A cable loops freely from a robot's beam to the top of its moving head, and enters there through a spiral gland. Design the support for that gland, inside the head's cover; 400 are needed a year.

Datum: x from the head's middle, y forward from the frame's rear face, z up from the bench.

- Frame: M4 threads in its rear face at x −45, z 556 and 578.
- Gland: M25 x 1.5, upright at (−36, −22), seated at z 674, 104 high. Its lock nut below is 30 across flats.
- The cable may pull 5 N sideways at the gland's tip.
- A motor with its plate fills x −28 to 32 behind the frame, up to z 624; its pulley above reaches x −10.
- Cover inside: x −58, y −63, z 677.

There is a gap of 30 mm between motor and cover, and the support has to climb through it. A leg 24 mm wide, from x −57 to −33, leaves 5 mm to the motor. Above the motor's plate it widens at 45° to 42 mm, and one bend turns it into a shelf. So a single piece of 2 mm galvanised sheet does the job, laser-cut and bent once.

The shelf has a 25.5 mm hole with 8 mm of metal left on three sides, enough for the lock nut to bear on.

Five newtons at the gland's tip act 200 mm above the upper screw. Through that hole 19.5 mm of the leg remain: 5 x 200 / (19.5 x 2² / 6) = 77 MPa, which mild sheet bears without a set. A hard tug on the cable would bend it, so the loop must never be used as a handle.

The part in CadQuery (millimetres):

```python
"""Gland bracket."""

import cadquery as cq

CLEAR = {2.5: 2.9, 3: 3.4, 4: 4.5, 5: 5.5, 6: 6.6, 8: 9}

HEAD_GLAND = (-36, -22)
GLAND_BRACKET_T, GLAND_BRACKET_X, GLAND_BRACKET_Z, GLAND_BRACKET_LEG, GLAND_BRACKET_REACH = 2, (-57, -15), (548, 650, 674), 24, -43
GLAND_BRACKET_FIXINGS = [(-45, 0, 556), (-45, 0, 578)]
GLAND_THREAD = 25

t = GLAND_BRACKET_T
left, right = GLAND_BRACKET_X
low, flare, top = GLAND_BRACKET_Z
leg = left + GLAND_BRACKET_LEG

# The bend, with an inner radius of t
bend = (
    cq.Workplane("YZ", origin=(left, 0, 0))
    .moveTo(0, top - 3 * t)
    .lineTo(0, top - 2 * t)
    .tangentArcPoint((-2 * t, top), relative=False)
    .lineTo(-3 * t, top)
    .lineTo(-3 * t, top - t)
    .lineTo(-2 * t, top - t)
    .tangentArcPoint((-t, top - 2 * t), relative=False)
    .lineTo(-t, top - 3 * t)
    .close()
    .extrude(right - left)
)

# The leg, flared to the full width below the bend
gland_leg = (
    cq.Workplane("XZ")
    .polyline([
        (left, low),
        (leg, low),
        (leg, flare - (right - leg)),
        (right, flare),
        (right, top - 3 * t),
        (left, top - 3 * t),
    ])
    .close()
    .extrude(t)
    .edges(cq.selectors.BoxSelector(
        (leg - 1, -0.75 * t, flare - (right - leg) - 1),
        (right + 1, -0.25 * t, flare + 1),
    ))
    .fillet(3)
    .edges(cq.selectors.BoxSelector(
        (left - 1, -0.75 * t, low - 1),
        (leg + 1, -0.25 * t, low + 1),
    ))
    .fillet(2)
)
fixings = (
    cq.Workplane("XZ")
    .pushPoints([(x, z) for x, _, z in GLAND_BRACKET_FIXINGS])
    .circle(CLEAR[4] / 2)
    .extrude(t)
)

# The shelf that holds the gland
gland_shelf = (
    cq.Workplane("XY", origin=(left, GLAND_BRACKET_REACH, top - t))
    .box(right - left, -3 * t - GLAND_BRACKET_REACH, t, centered=False)
    .edges("|Z and <Y")
    .fillet(4)
)
gland_hole = (
    cq.Workplane("XY", origin=(0, 0, top - t))
    .center(*HEAD_GLAND)
    .circle((GLAND_THREAD + 0.5) / 2)
    .extrude(t)
)

result = bend.union(gland_leg.cut(fixings)).union(gland_shelf.cut(gland_hole))
```
